Each of a pool robot's two brush rollers consists of two halves, each a hollow core with a soft sleeve pushed over it. A thin part closes each outer end, and another separates the halves, which turn at different speeds.

- Core: octagon, 46 mm across flats, wall 2.4 mm. A central tube reaches a radius of 8.5 mm. The hollow between holds 0.29 l and must flood and drain, or the brush would float.
- The sleeve's body reaches a radius of 26.6 mm and must not creep off.
- At the outer ends, a gear hub of 9 mm radius sits next to the part and turns with the core. The gap there is 2.65 mm; between the halves it is 2.8 mm.
- It goes over a hexagon shaft, 10 mm across flats, or a round 11.5 mm pin.
- Stay within 60 mm diameter, clear of the floor.
- Wet, no grease.
- 12,000 a year.

One ring can serve all six places if its bore passes both shafts. The hexagon measures 11.55 mm over its corners, so the bore is 11.9 mm.

Between the halves it rubs against the cores under water, which suits acetal. At an outer end, core and gear hub turn together and carry it along. A thickness of 2.5 mm leaves 0.15 mm of play at an outer end and 0.3 mm between the halves. A flat ring is a simple moulding.

The diameter of 52 mm covers most of the sleeve's end and keeps it on the core, but stays inside the sleeve's own 26.6 mm radius.

Six notches, 8 mm wide, are cut in from the rim to a radius of 11 mm. They open roughly 400 mm² into the hollow core. Inside that radius the ring stays whole, where the core's tube and the gear hub press on it.

CAD program (CadQuery, mm):

```python
"""Roller flange."""

import cadquery as cq

CORE_BORE = 11.7
FLANGE_R = 26
FLANGE_THICK = 2.5
FLANGE_PORTS, FLANGE_PORT, FLANGE_PORT_R = 6, 8, 15  # notches through which the hollow cores flood and drain: count, width, and where their round ends centre

ports = (
    cq.Workplane("XY")
    .polarArray(FLANGE_R, 180 / FLANGE_PORTS, 360, FLANGE_PORTS)
    .slot2D(2 * (FLANGE_R - FLANGE_PORT_R) + FLANGE_PORT, FLANGE_PORT)
    .extrude(FLANGE_THICK)
)

flange = (
    cq.Workplane("XY")
    .circle(FLANGE_R)
    .circle(CORE_BORE / 2 + 0.1)
    .extrude(FLANGE_THICK)
    .cut(ports)
)

result = flange
```
